This insulating frame ties together a 460 V relay's power stage and passes a solder oven at about 250 °C with it. From the heat sink's face and centre (z forward), a 19.6 × 62 mm heat plate with its top at z 3.1 carries a 17 × 36 mm ceramic, and earthed 6 mm sleeves stand on it at y ±23.8. Copper bars, 14.4 × 1 mm, leave at z 7 and end at z 10.5 over 7 mm square nuts, 3.2 mm high, at y ±34.3, which take 2 N·m. Four control leads enter at z 7 and rise at y 9.3. A 17.4 × 37.6 × 1.6 mm board has its rear at z 17.2 and 2 mm holes at x ±4.8, y −9.3. Gel fills to z 20. The outer shell is 20 mm wide inside, with windows 6.8 mm long at y ±30 and sills at z 5.3. Notches 13.3 mm long in the middle of its sides, up to z 5.5, take keys on the frame. Its end covers have their rear at z 5.6, start at y ±37.7 and are hollow to y ±40.8, 15 mm wide; the frame must close their 12.4 mm wide wire entries from the rear up to z 11.2. We make 100,000 yearly.

Oven heat points to PPS-GF40, which melts at about 280 °C. The 460 V does not: PPS tracks easily, with a CTI of about 150 V, so the tubes round the sleeves rise 13 mm above the plastic that covers the bars, which keeps the surface path to earth long. It is injection moulded round the bars and leads, which fixes them without extra parts and keeps wire forces off the solder.

The mould parts inside the well at the strips, z 7, so the well tapers 0.5° both ways from there. The side walls are down to about 0.9 mm, because the ceramic and board take nearly all the width. The rim at z 21.8 leaves 1.8 mm above the gel.

Two beams, 2.4 mm thick, carry the board. One encloses the leads; the other has 1.8 mm studs, hot-staked over the board to 3 mm heads that the gel still covers.

Tubes with 1 mm walls insulate the sleeves. Pockets 7.3 mm square take the nuts' torque, with closed cups below for the screws' ends. Four barbs, 0.9 mm proud, catch behind the shell's sills.

The model, in build123d:

```python
"""Base frame. Moulded round the bars and gate leads, which it anchors, and holds on the substrate while they are soldered."""

from math import pi
from build123d import *

WIDTH = 22.5
WALL, DRAFT, PLAY = 1.2, 0.5, 0.1
SIDES = (1, -1)
MOUNT_Y = 23.8
M4_CLEAR = 4.5
SEAM_Z = 5.5
REAR_Z = 0.3
NOSE_Y = 42
BASE_Y = 39.3
EDGE_R = 0.5
WELL_Z = 23
TERMINAL_Y = 34.3
ACCESS_Z = 18.2
WINDOW_Y = 30
WINDOW_L = 4.6
KEY_H = 13
ENTRY_Z = (11.2, 18.4)
RUNNER_Y = 38.6
RUNNER_T = 0.9
PASTE_T = 0.1
PLATE = (19.6, 62)
PLATE_T = 3
CERAMIC_T = 0.63
FOIL_T = 0.3
CHIP_T = 0.4
GATE_X, CATHODE_X = -5.8, -3.6
LEAD_W, LEAD_T, LEAD_R, LEAD_FOOT, LEAD_TAIL = 1, 0.3, 0.25, 0.9, 0.7
BAR_W, BAR_T, BAR_R, BAR_Z, BAR_FORK, BAR_CORNERS = 14.4, 1, 0.8, 10.5, 8.4, (0.5, 1.5)
BAR_TOE_Y, BAR_CRANK_Y, BAR_RISER_Y, BAR_END_Y = 11.2, 15.2, 29.3, 38.3
STRIP_Z = 7
FRAME_W, POT, TUBE_D, NUT_BOSS_W, CUP_Z, APRON_W, BARB, BARB_H = 19.8, (17.7, 38), 8.6, 11.6, 4.5, 14.6, 0.9, 5.8
BEAM_Y, BEAM_T, STUD_X, STUD_D, STUD_HEAD = 9.3, 2.4, 4.8, 1.8, (3, 0.9)
SLEEVE_D = 6
BOARD_T = 1.6
BOARD_Z = 17.2
NUT = 7
NUT_T = 3.2
FRAME_Z = PASTE_T + PLATE_T
CERAMIC_Z = FRAME_Z + FOIL_T
PAD_Z = CERAMIC_Z + CERAMIC_T
CHIP_Z = PAD_Z + FOIL_T
GATE_Z = CHIP_Z + CHIP_T
RIM_Z, DECK_Z = WELL_Z - WALL, (STRIP_Z - BAR_T / 2 - WALL, STRIP_Z + BAR_T / 2 + WALL)
ENDS = [Rot(0, 0, 0), Rot(0, 0, 180)]  # line end, load end
LEADS_X = [side * x for side in SIDES for x in (GATE_X, CATHODE_X)]
STUDS = [(side * STUD_X, -BEAM_Y) for side in SIDES]
BAR_LINE = [(BAR_TOE_Y, CHIP_Z + BAR_T / 2), (BAR_CRANK_Y, CHIP_Z + BAR_T / 2), (BAR_CRANK_Y + STRIP_Z - CHIP_Z - BAR_T / 2, STRIP_Z),
            (BAR_RISER_Y, STRIP_Z), (BAR_RISER_Y, BAR_Z + BAR_T / 2), (BAR_END_Y, BAR_Z + BAR_T / 2)]
UPRIGHT_Z = BAR_Z + BAR_END_Y - BAR_RISER_Y - 2 * BAR_R - BAR_T / 2 + pi / 2 * (BAR_R + 0.38 * BAR_T)  # the bar's end before it is folded
UPRIGHT_LINE = [*BAR_LINE[:-2], (BAR_RISER_Y, UPRIGHT_Z)]
HEEL_Y = (LEAD_FOOT + LEAD_T) / 2 + LEAD_R
LEAD_LINE = [(-LEAD_FOOT / 2, GATE_Z + LEAD_T / 2), (HEEL_Y, GATE_Z + LEAD_T / 2), (HEEL_Y, STRIP_Z), (BEAM_Y, STRIP_Z), (BEAM_Y, BOARD_Z + BOARD_T + LEAD_TAIL)]


def level(z):
    return Plane.XY.offset(z)


def band(width, low, high, mode=Mode.ADD):
    """A rectangle on the sketch's upright centre line, from low to high."""
    with Locations((0, (low + high) / 2)):
        Rectangle(width, abs(high - low), mode=mode)


def extrude_down(top, bottom, mode=Mode.ADD):
    """Extrudes the sketch on level top down to level bottom, with draft."""
    mirror(extrude(amount=top - bottom, taper=DRAFT, mode=Mode.PRIVATE), level(top), mode=mode)


def bent(line, thickness, radius):
    """The section of a strip that is bent along a centre line."""
    with BuildSketch() as section:
        with BuildLine():
            FilletPolyline(*line, radius=radius + thickness / 2)
        trace(line_width=thickness)
    return section.sketch


def potting_room():
    """The well, drafted both ways from the moulded-in strips."""
    with BuildPart() as room:
        with BuildSketch(level(RIM_Z)):
            RectangleRounded(*POT, EDGE_R)
        extrude_down(RIM_Z, STRIP_Z)
        with BuildSketch(level(FRAME_Z)):
            RectangleRounded(*POT, EDGE_R)
        extrude(amount=STRIP_Z - FRAME_Z, taper=DRAFT)
    return room.part


def make_gate_lead():
    """A flat foot on the chip, a limp arm to the frame's beam, and a pin for the board."""
    with BuildPart() as lead:
        with BuildSketch(Plane.YZ):
            add(bent(LEAD_LINE, LEAD_T, LEAD_R))
        extrude(amount=LEAD_W / 2, both=True)
    return lead.part


def make_terminal_bar(folded=True):
    """Its seat stands upright in the mould, and is folded down over the nut afterwards."""
    with BuildPart() as bar:
        with BuildSketch(Plane.YZ):
            add(bent(BAR_LINE if folded else UPRIGHT_LINE, BAR_T, BAR_R))
        extrude(amount=BAR_W / 2, both=True)
        along, through = (Axis.Y, Axis.Z) if folded else (Axis.Z, Axis.Y)
        fillet(bar.edges().filter_by(through).group_by(along)[-1], BAR_CORNERS[1])
        fillet(bar.edges().filter_by(Axis.Z).group_by(Axis.Y)[0], BAR_CORNERS[0])
        with BuildSketch():  # two cranked legs pass the module screw
            SlotCenterPoint((0, BAR_TOE_Y), (0, MOUNT_Y), BAR_FORK)
        extrude(amount=BAR_Z, mode=Mode.SUBTRACT)
        with Locations(Pos(0, TERMINAL_Y, BAR_Z) if folded else Location((0, BAR_RISER_Y, UPRIGHT_Z - BAR_END_Y + TERMINAL_Y), (90, 0, 0))):
            Hole(M4_CLEAR / 2)
    return bar.part


leads = [Pos(x, 0) * make_gate_lead() for x in LEADS_X]
bars = [end * make_terminal_bar() for end in ENDS]
inserts = [*bars, *leads]
staked = True

end = RUNNER_Y - RUNNER_T - 3 * PLAY
with BuildPart() as frame:
    for half, z in ((end, ACCESS_Z), (POT[1] / 2 + WALL, RIM_Z)):  # walls that screen the terminals from the snap windows, and the well's
        with BuildSketch(level(SEAM_Z)):
            Rectangle(FRAME_W, 2 * half)
        extrude(amount=z - SEAM_Z, taper=DRAFT)
    for size in ((FRAME_W, 2 * BASE_Y), (WIDTH - PLAY, KEY_H)):  # plinth, and keys flush with the housing's sides
        with BuildSketch(level(SEAM_Z)):
            Rectangle(*size)
        extrude_down(SEAM_Z, REAR_Z)
    with BuildSketch():  # seat of the heat plate
        Rectangle(*[size + 3 * PLAY for size in PLATE])
    extrude(amount=FRAME_Z, taper=DRAFT, mode=Mode.SUBTRACT)
    add(potting_room(), mode=Mode.SUBTRACT)
    # Terminal bays, and hollows under their decks
    with BuildSketch(level(RIM_Z)) as bays:
        with Locations(ENDS):
            band(POT[0], POT[1] / 2 + WALL - 2 * PLAY, BASE_Y)
        fillet(bays.vertices(), EDGE_R)
    extrude_down(RIM_Z, DECK_Z[1], Mode.SUBTRACT)
    for far, z in ((end, DECK_Z[0]), (BASE_Y, SEAM_Z - WALL)):
        with BuildSketch() as hollows:
            with Locations(ENDS):
                band(FRAME_W - 2 * WALL, POT[1] / 2 + WALL, far - WALL)
            fillet(hollows.vertices(), EDGE_R)
        extrude(amount=z, taper=DRAFT, mode=Mode.SUBTRACT)
    # Nut pockets with cups for the screws' ends, and aprons under the wire entries
    for width, span, z in ((NUT_BOSS_W, (TERMINAL_Y - NUT / 2, BASE_Y), BAR_Z), (APRON_W, (RUNNER_Y, NOSE_Y - WALL - PLAY), ENTRY_Z[0])):
        with BuildSketch(level(SEAM_Z)), Locations(ENDS):
            band(width, *span)
        extrude(amount=z - SEAM_Z, taper=DRAFT)
    with BuildSketch(level(DECK_Z[0])), GridLocations(0, 2 * TERMINAL_Y, 1, 2):
        Circle(NUT / 2 + WALL / 2)
    extrude_down(DECK_Z[0], CUP_Z - WALL)
    with BuildSketch(level(BAR_Z)), GridLocations(0, 2 * TERMINAL_Y, 1, 2):
        Rectangle(NUT + 3 * PLAY, NUT + 3 * PLAY)
    extrude_down(BAR_Z, BAR_Z - NUT_T, Mode.SUBTRACT)
    with BuildSketch(level(BAR_Z)), GridLocations(0, 2 * TERMINAL_Y, 1, 2):
        Circle(M4_CLEAR / 2 + 2 * PLAY)
    extrude_down(BAR_Z, CUP_Z, Mode.SUBTRACT)
    # Tubes that insulate the module screws
    for diameter, mode in ((TUBE_D, Mode.ADD), (SLEEVE_D + 6 * PLAY, Mode.SUBTRACT)):
        with BuildSketch(level(FRAME_Z)), GridLocations(0, 2 * MOUNT_Y, 1, 2):
            Circle(diameter / 2)
        extrude(amount=RIM_Z - FRAME_Z, taper=DRAFT, mode=mode)
    # Two beams carry the board: one holds the gate leads, the other has studs that are hot-staked over it
    with BuildSketch(level(STRIP_Z)) as beams, GridLocations(0, 2 * BEAM_Y, 1, 2):
        Rectangle(FRAME_W - WALL, BEAM_T)
    extrude(amount=BOARD_Z - STRIP_Z, taper=DRAFT)
    extrude(beams.sketch, -WALL)
    with BuildSketch(level(BOARD_Z)), Locations(STUDS):
        Circle(STUD_D / 2)
    extrude(amount=BOARD_T)
    head = STUD_HEAD[0] if staked else STUD_D
    with BuildSketch(level(BOARD_Z + BOARD_T)), Locations(STUDS):
        Circle(head / 2)
    extrude(amount=STUD_HEAD[1] * (STUD_HEAD[0] / head) ** 2)
    # Barbs for the housing's windows
    with BuildSketch(*[Plane.XZ.offset(side * WINDOW_Y) for side in SIDES]):
        with Locations((FRAME_W / 2, SEAM_Z)):
            Polygon((-PLAY, 0), (BARB, 0), (BARB, BARB), (-PLAY, WINDOW_L), align=None)
        mirror(about=Plane.YZ)
    extrude(amount=BARB_H / 2, both=True)
    for insert in inserts:
        add(insert, mode=Mode.SUBTRACT)

result = frame.part
```
